Each end of a field robot has a roof panel round an opening hatch. Put the origin at the middle of its straight inner edge, x toward the robot's end. The body is 1700 mm wide, and its upright corners are rolled to 380 mm radius about (0, ±470), so that it ends at x = 380. The hatch starts at x = 217 and is 934 mm wide. Its two hinges centre on y = ±410, with screws at x = 193, 24 mm either side of each centre. A 22 mm emergency stop button stands at (95, 570) and gets struck by hand. The edges are stiffened from below, and the corners that the panel joins are aluminium sheet, out in the rain. 100 a year.

Since the stiffness comes from strips underneath, the panel itself can be a flat 2 mm sheet. Aluminium 5052 welds well and resists weather. It is laser cut in one pass, with no fold, and coated with the welded housing.

The outline follows the body: 1700 mm along the inner edge, with 380 mm arcs that end flush with the rolled corners. The hatch opening is cut to x = 213 and 940 mm wide. That leaves a seam of 4 mm in front of the hatch and 3 mm at each side, so the hatch swings free.

Four 5.5 mm holes take M5 hinge screws, 20 mm in from the edge. The stop button has a standard 22.5 mm hole near the outer corner, where a person walking beside the robot can reach it.

The part in CadQuery (millimetres):

```python
"""End roof. Here x counts from the robot's middle, so the inner edge is at x = 570, and every x is 570 more than in the brief."""

import math

import cadquery as cq

SIDE = 850
BAY = 570
CORNER = 380
END = BAY + CORNER
CORNER_Y = SIDE - CORNER
SKIN = 2
SEAM = 4
HATCH_X = 785
HATCH_HINGES = (-410, 410)
HINGE_SCREW_ALONG, HINGE_SCREW_ACROSS = 24, 22
STOP_BUTTON = (665, 570)
PANEL_HOLE = 22.5  # 22 mm control-station hole, IEC 60947-5-1


def hinge_holes(middles, line):
    """(along, across) of the screws of the hinge leaves on that line."""
    return [(m + s * HINGE_SCREW_ALONG, line) for m in middles for s in (-1, 1)]


edge = HATCH_X - SEAM / 2
bend = CORNER * math.sqrt(0.5)
roof = (
    cq.Workplane("XY")
    .moveTo(END, CORNER_Y)
    .lineTo(edge, CORNER_Y)
    .lineTo(edge, -CORNER_Y)
    .lineTo(END, -CORNER_Y)
    .threePointArc((BAY + bend, -CORNER_Y - bend), (BAY, -SIDE))
    .lineTo(BAY, SIDE)
    .threePointArc((BAY + bend, CORNER_Y + bend), (END, CORNER_Y))
    .close()
    .extrude(-SKIN)
    .pushPoints([STOP_BUTTON])
    .hole(PANEL_HOLE)
    .pushPoints([(x, y) for y, x in hinge_holes(HATCH_HINGES, HATCH_X - HINGE_SCREW_ACROSS)])
    .hole(5.5)
)

result = roof
```
